Please design the housing that holds a servo motor's stator and carries its heat away, about 55 W. Take the front end face as z 0, y up, angles from x toward y.

The stator is a steel ring, 54.04 mm outside, from z 20 to 58. It goes in from the front, and its resin runs from z 12.5 to 69.6. It must not turn under 1.6 N m.

A flange closes the front and a housing the rear, at z 76. Both are 60 mm square, with sealed spigots 53.96 in diameter and 6 long. Each is held by four M3 screws: front on a 62 circle from 59°, rear on a 60 circle from 58°. Each end also needs a 2.5 × 6 pin on a 60 circle, front at 29°, rear at 209°.

M5 mounting screws with 8.5 mm heads lie behind the flange on a 70 circle at 45° and need access. Air is −10 to 40 °C; yearly quantity 1,000.

The mounting screws decide the section. Recessing each corner by 11 mm leaves 1.5 mm between an M5 head and either wall, and opens the screw to a key from the side. The recesses run the full length, so an extruded profile in 6063 brings them for the price of one die, where milling would cut four on every piece.

Both ends are then bored to 54 mm, which gives the ring 0.04 mm of shrink. Averaged round the bore that is 0.04 / 54 × 70,000 = 52 MPa. The corners are only 1.5 mm thick there and carry more, so the R4 roots matter. When the body is hot the shrink fades and the resin holds the torque.

Behind z 58 the bore steps in to 53 mm, and the stator stops against that ledge. The M3 threads are 8.5 mm deep. The pins are pressed into reamed holes 3.5 mm deep and stand out 2.5 mm to clock the neighbours.

The part in build123d (millimetres):

```python
"""Body."""

import math
from build123d import *

FRAME = 60
HALF = FRAME / 2
FLANGE_T = 8
BODY_L = 76
BODY_AT = FLANGE_T
NOTCH, NOTCH_ROOT_R, SHOULDER_R = 11, 4, 3  # the recessed corners leave room for the mounting bolts
FRONT_PCD, FRONT_ANGLE = 62, 59
TIE_PCD = 60
TIE_ANGLE = 58
PIN_PCD, PIN_ANGLE = 60, 29  # one clocking pin at each end of the body
LEAD_IN = 0.5
M3 = 3
M3_CORE = 2.5
DRILL_PAST = 2  # the tap drill goes on past the thread
PIN_PRESS = 2.48
PIN_CORE = 2.3
PIN_DEPTH = 3.5
PIN_DRILL = 4.5
SPIGOT_L = 6
STATOR_D = 54
STACK_L, STACK_AT = 38, 28
STACK_END = STACK_AT + STACK_L
BODY_LAND_D, BODY_THREAD = 53, 8.5


def polar(r, angle):
    return r * math.cos(math.radians(angle)), r * math.sin(math.radians(angle))


def bolt_circle(pcd, count, angle):
    return [polar(pcd / 2, angle + 360 * k / count) for k in range(count)]


def chamfered(points):
    """(r, z) corners of a turned outline; a third number chamfers that corner."""
    out = []
    for before, corner, after in zip([points[-1], *points], points, [*points[1:], points[0]]):
        if len(corner) == 2:
            out.append(corner)
            continue
        for other in (before, after):
            share = corner[2] / math.dist(corner[:2], other[:2])
            out.append(tuple(a + share * (b - a) for a, b in zip(corner[:2], other)))
    return out


def half_section(points):
    """The sketch that a turned piece is revolved from."""
    with BuildSketch(Plane.XZ) as sketch:
        with BuildLine():
            Polyline(*chamfered(points), close=True)
        make_face()
    return sketch.sketch


def outline(points):
    """A sketch from (x, y) corners, counter-clockwise; a third number rounds that corner."""
    with BuildSketch() as sketch:
        Polygon(*[p[:2] for p in points], align=None)
        for x, y, *r in points:
            if r:
                fillet(sketch.vertices().sort_by_distance((x, y, 0))[0], r[0])
    return sketch.sketch


def tapped(thread):
    """A blind M3 hole at each current location."""
    Hole(M3 / 2, thread)
    Hole(M3_CORE / 2, thread + DRILL_PAST)


def reamed(d):
    """A blind pin hole at each current location."""
    Hole(d / 2, PIN_DEPTH)
    Hole(PIN_CORE / 2, PIN_DRILL)


def notched_frame(notch=NOTCH, shoulder=SHOULDER_R):
    """The body's section: a square with recessed corners."""
    inner = HALF - notch
    corner = [(HALF, inner, shoulder), (inner, inner, NOTCH_ROOT_R), (inner, HALF, shoulder)]
    return outline([(x * c - y * s, x * s + y * c, r) for c, s in ((1, 0), (0, 1), (-1, 0), (0, -1)) for x, y, r in corner])


FRONT_PIN, REAR_PIN = bolt_circle(PIN_PCD, 2, PIN_ANGLE)

bore, land, stop = STATOR_D / 2, BODY_LAND_D / 2, STACK_END - BODY_AT
seat = BODY_L - SPIGOT_L - LEAD_IN
with BuildPart() as body:
    extrude(notched_frame(), BODY_L)
    revolve(half_section([  # the stator stops against the land
        (0, 0), (bore + LEAD_IN, 0), (bore, LEAD_IN), (bore, stop), (land, stop), (land, seat), (bore, seat),
        (bore, BODY_L - LEAD_IN), (bore + LEAD_IN, BODY_L), (0, BODY_L)]), Axis.Z, mode=Mode.SUBTRACT)
    with PolarLocations(FRONT_PCD / 2, 4, FRONT_ANGLE):
        tapped(BODY_THREAD)
    with Locations((0, 0, BODY_L)), PolarLocations(TIE_PCD / 2, 4, TIE_ANGLE):
        tapped(BODY_THREAD)
    with Locations((*FRONT_PIN, 0), (*REAR_PIN, BODY_L)):
        reamed(PIN_PRESS)

result = body.part
```
